- Carries two bevel pinions, so that the gearmotors in front of them pass only torque. 150 a year.
- Datum: x on the centre plane; y and z on the rear axles' axis, y rearward.
- Bay: 54 wide, floor at z -20, open above. M3 threads in the floor at x ±5.5, y -9.5 and -2.5; a 4 mm stop pin at (5.5, 3.5).
- Pinions at x ±13.5, z 0: 10 mm shanks, shoulder at y -20.5, circlip face at y -33.5. Bearings to use: 10 x 22 x 6 and 10 x 19 x 5.
- Motor plate at y -35.5: M3 threads at (0, 9.7) and (±23.5, -13.5), 3 mm dowels at (±10, -13.5), as x, z.
- Axle ends stop 9.5 from the centre plane, the bevel wheels 12 from it.
- Leads pass above z 14; a 2.5 mm lead lies on the floor at x 0.
- Peak load per pinion: 458 N across at y -16, 71 N toward the motor.
- Must come out and go back without resetting the gears.

What matters here is a bevel mesh that comes back the same after service. I mill the block from 6061 in three set-ups and give it a foot, 18 mm wide and 7.5 mm thick, that reaches back between the bevel wheels. Its end is pushed against the stop pin before the floor screws are tightened. They are reached from above, between the axle ends.

The 22 mm bearings sit at the rear, next to the teeth, because they carry most. With bearing centres 7.5 mm apart and the load 7.5 mm beyond, the rear one takes twice 458 N, about 920 N. A 2 mm web between the two seats takes the push toward the motor.

The 22 mm seats leave 5 mm between them and about 2.5 mm outside and above, which keeps the top at z 13.5, under the leads. A notch 5 x 3.5 mm along the underside lets the floor lead through.

CAD program (build123d, mm):

```python
"""Pinion block. Here y counts from the middle axles, 126 mm in front of the rear axles' axis; x and z are the brief's."""

from typing import NamedTuple
from build123d import *

DOWN = (0, 0, -1)
FRONT = (0, -1, 0)
REAR = (0, 1, 0)
SIDES = (1, -1)  # left, right
LEAD_IN, BREAK = 0.4, 0.3
SLIP = 0.05  # a spigot is so much smaller, a side, than its pocket
TIGHT = 0.02
CLEARANCE = {1.6: 1.8, 2: 2.2, 2.5: 2.9, 3: 3.4, 4: 4.5, 5: 5.5}
CAP_HEAD = {1.6: (3, 1.5), 2: (3.8, 1.5), 2.5: (4.5, 2), 3: (5.5, 2.5), 4: (7, 3), 5: (8.5, 4)}  # ISO 4762: head, key
BEARING = {"6800": (10, 19, 5), "6900": (10, 22, 6), "6801": (12, 21, 5), "6901": (12, 24, 6), "6802": (15, 24, 5), "688": (8, 16, 5), "6700": (10, 15, 3)}
BAY_HALF = 27
BAY_FLOOR = -20
MOTOR_X = 13.5
MOTOR_Y = 86
BRACKET_T = 4.5
PINION_BLOCK_L = 15
PINION_BLOCK_TOP = 13.5
PINION_WEB = 2
PINION_FOOT_HALF = 9
PINION_FOOT_L = 22
PINION_FOOT_T = 7.5
SUPPLY_WAY = (5, 3.5)
PINION_BLOCK_Y = MOTOR_Y + BRACKET_T
PINION_Y = PINION_BLOCK_Y + PINION_BLOCK_L  # the pinions' shoulders


class Holes(NamedTuple):
    """Like holes whose mouths lie at the points `at` and face `out`. Threads are drawn at their major diameter."""

    name: str
    out: tuple
    at: list
    d: float
    depth: float
    kind: str = "drilled"  # or reamed, bored, milled, tapped
    through: bool = False
    flat: bool = False  # the floor is too thin for a drill's point
    pitch: float = 0
    thread: float = 0
    head_d: float = 0
    head_depth: float = 0
    sink: float = 0  # diameter of a countersink or lead-in

    @property
    def core(self):
        return round((self.d - self.pitch) * 20) / 20 if self.pitch else self.d


def passing(name, screw, wall, out, at, seat=0):
    """Clearance holes, counterbored to the depth `seat` for a cap screw."""
    return Holes(name, out, at, CLEARANCE[screw], wall, through=True, head_d=CAP_HEAD[screw][0] + 0.4 if seat else 0, head_depth=seat)


def seat(name, d, depth, out, at, through=False, lead_in=LEAD_IN):
    """A bearing, seal or pin seat with its lead-in."""
    return Holes(name, out, at, d, depth, "bored" if d > 10.5 else "reamed", through, sink=d + 2 * lead_in)


def drill(*groups):
    """Cuts the holes from the part that is being built."""
    for h in groups:
        rim = [(h.head_d, 0), (h.head_d, -h.head_depth), (h.d, -h.head_depth)] if h.head_d else [(h.sink, 0), (h.d, (h.d - h.sink) / 2)] if h.sink else [(h.d, 0)]
        core = [(h.d, -h.thread), (h.core, -h.thread), (h.core, -h.depth)] if h.pitch and not h.through else [(h.d, -h.depth)]
        tool = Solid.revolve(section((0, 0), *rim, *core, (0, -h.depth)).face(), 360, Axis.Z)
        with Locations(*[Plane(p, z_dir=h.out) for p in h.at]):
            add(tool, mode=Mode.SUBTRACT)


def across(y):
    """The plane at y, with X and Z as its axes; its normal points to the front."""
    return Plane.XZ.offset(-y)


def section(*points):
    """Half section of a round piece about Z, from (diameter, z) points."""
    with BuildSketch(Plane.XZ) as half:
        Polygon(*[(d / 2, z) for d, z in points], align=None)
    return half.sketch


def panel(x0, x1, y0, y1, r=0):
    with BuildSketch() as plan:
        with Locations(((x0 + x1) / 2, (y0 + y1) / 2)):
            RectangleRounded(x1 - x0, y1 - y0, r) if r else Rectangle(x1 - x0, y1 - y0)
    return plan.sketch


PINION_FOOT_SCREWS_AT = [(s * 5.5, PINION_Y + y) for s in SIDES for y in (11, 18)]
BRACKET_SCREWS = [(0, 9.7), (23.5, -13.5), (-23.5, -13.5)]
BRACKET_PINS = [(10, -13.5), (-10, -13.5)]
BRACKET_PIN = (3, 8)
PINION_HEAD_Y = PINION_Y - BEARING["6900"][2]
PINION_BLOCK_HOLES = [
    passing("bracket screws", 3, PINION_BLOCK_L, REAR, [(x, PINION_Y, z) for x, z in BRACKET_SCREWS]),
    seat("6900 seats", BEARING["6900"][1] - TIGHT, BEARING["6900"][2], REAR, [(s * MOTOR_X, PINION_Y, 0) for s in SIDES]),
    seat("6800 seats", BEARING["6800"][1] - TIGHT, PINION_HEAD_Y - PINION_WEB - PINION_BLOCK_Y, FRONT, [(s * MOTOR_X, PINION_BLOCK_Y, 0) for s in SIDES]),
    Holes("pinion ways", FRONT, [(s * MOTOR_X, PINION_HEAD_Y - PINION_WEB, 0) for s in SIDES], 17, PINION_WEB, "milled", through=True),
    seat("dowels", BRACKET_PIN[0] - TIGHT, BRACKET_PIN[1] / 2, FRONT, [(x, PINION_BLOCK_Y, z) for x, z in BRACKET_PINS], lead_in=BREAK),
]
PINION_FOOT_HOLES = passing("floor screws", 3, PINION_FOOT_T, DOWN, [(x, y, BAY_FLOOR) for x, y in PINION_FOOT_SCREWS_AT])


def pinion_block_outline():
    return panel(-BAY_HALF + SLIP, BAY_HALF - SLIP, BAY_FLOOR, PINION_BLOCK_TOP, 1)


def pinion_foot():
    return panel(-PINION_FOOT_HALF, PINION_FOOT_HALF, BAY_FLOOR, BAY_FLOOR + PINION_FOOT_T)


with BuildPart() as block:
    extrude(across(PINION_Y) * pinion_block_outline(), amount=PINION_BLOCK_L)
    extrude(across(PINION_Y) * pinion_foot(), amount=-PINION_FOOT_L)
    extrude(across(PINION_BLOCK_Y) * panel(-SUPPLY_WAY[0] / 2, SUPPLY_WAY[0] / 2, BAY_FLOOR, BAY_FLOOR + SUPPLY_WAY[1]), amount=-PINION_BLOCK_L - PINION_FOOT_L, mode=Mode.SUBTRACT)
    drill(*PINION_BLOCK_HOLES, PINION_FOOT_HOLES)

result = block.part
```
